One rod carries both arms of a tin walking robot and ties the top of its motor frame. Distances are from the rod's middle, the same to both sides.

- Two motor plates, 0.6 mm thick, each with a 3.05 mm hole to be pressed onto the rod, have their inner faces at 7.4 mm. The rod must keep them at that spacing.
- A sheet-metal spacer with a 3.0 mm hole surrounds it out to 42.5 mm.
- The arm is a 0.5 mm strip with a 2.1 mm hole and its inner face at 48 mm. It turns by hand and needs a face to rub on.
- A coil spring, 3.0 mm inside and 4.5 mm long as fitted, presses the arm inward with 21 N. Its outer end must be held at 53 mm.
- A closed cap leaves room out to 55.4 mm.
- Worst load: 10 N down on one arm.
- Indoors; 20,000 a year.

On this rod, plates, arms and rings need a shoulder at a set distance, so it is a stepped pin, thickest in the middle. Cold heading in C10C wire extrudes such steps without cutting.

The 3.6 mm barrel ends at 7.4 mm on each side and stands between the plates as a pillar. Next comes a 3.1 mm seat through each plate, then a short cone down to 2.8 mm, which passes the spacer with 0.1 mm all round.

At 48 mm the rod drops to 2.0 mm. The step is the face that the arm is pressed against, and the 2.0 mm journal runs in its 2.1 mm hole. At 53 mm a 1.5 mm end takes a pressed ring that holds the spring. The rod ends at 54.7 mm, inside the cap.

A 10 N push on the arm gives at most 397 N mm where the 2.8 mm part begins, or 184 MPa, which drawn wire takes.

The part in CadQuery (millimetres):

```python
"""Shoulder rod. The knurls on its seats for the plates and rings are not drawn."""

import cadquery as cq

ARM_X = 48
ARM_T = 0.5
ROD_D = 2.8
ROD_BARREL_D, ROD_SEAT_D = 3.6, 3.1  # a pillar between the motor plates, with a knurled seat for each
ARM_SPRING = dict(wire=0.7, outer=4.4, active_coils=2.5, free_length=5.6, fitted_length=4.5)  # 21 N: 10 N mm of friction against the 5 of a level arm
PIN_D = 2
POINT = 0.2
LEAD = 0.5
RING = dict(d=5, seat=1.5)
RING_L = 1.5
PLATE_X = 7.4
PLATE_T = 0.6
PLATE_OUT = PLATE_X + PLATE_T

SHOULDER_RING_X = ARM_X + ARM_T + ARM_SPRING["fitted_length"]
ROD_END = SHOULDER_RING_X + RING_L + POINT

# radius and z, from the middle to the pointed end
HALF = [
    (ROD_BARREL_D / 2, PLATE_X),
    (ROD_SEAT_D / 2, PLATE_X),
    (ROD_SEAT_D / 2, PLATE_OUT),
    (ROD_D / 2, PLATE_OUT + LEAD),
    (ROD_D / 2, ARM_X),
    (PIN_D / 2, ARM_X),
    (PIN_D / 2, SHOULDER_RING_X),
    (RING["seat"] / 2, SHOULDER_RING_X),
    (RING["seat"] / 2, ROD_END - POINT),
    (RING["seat"] / 2 - POINT, ROD_END),
    (0, ROD_END),
]

result = (
    cq.Workplane("XZ")
    .polyline([(r, -z) for r, z in reversed(HALF)] + HALF)
    .close()
    .revolve(360, (0, 0), (0, 1))
)
```
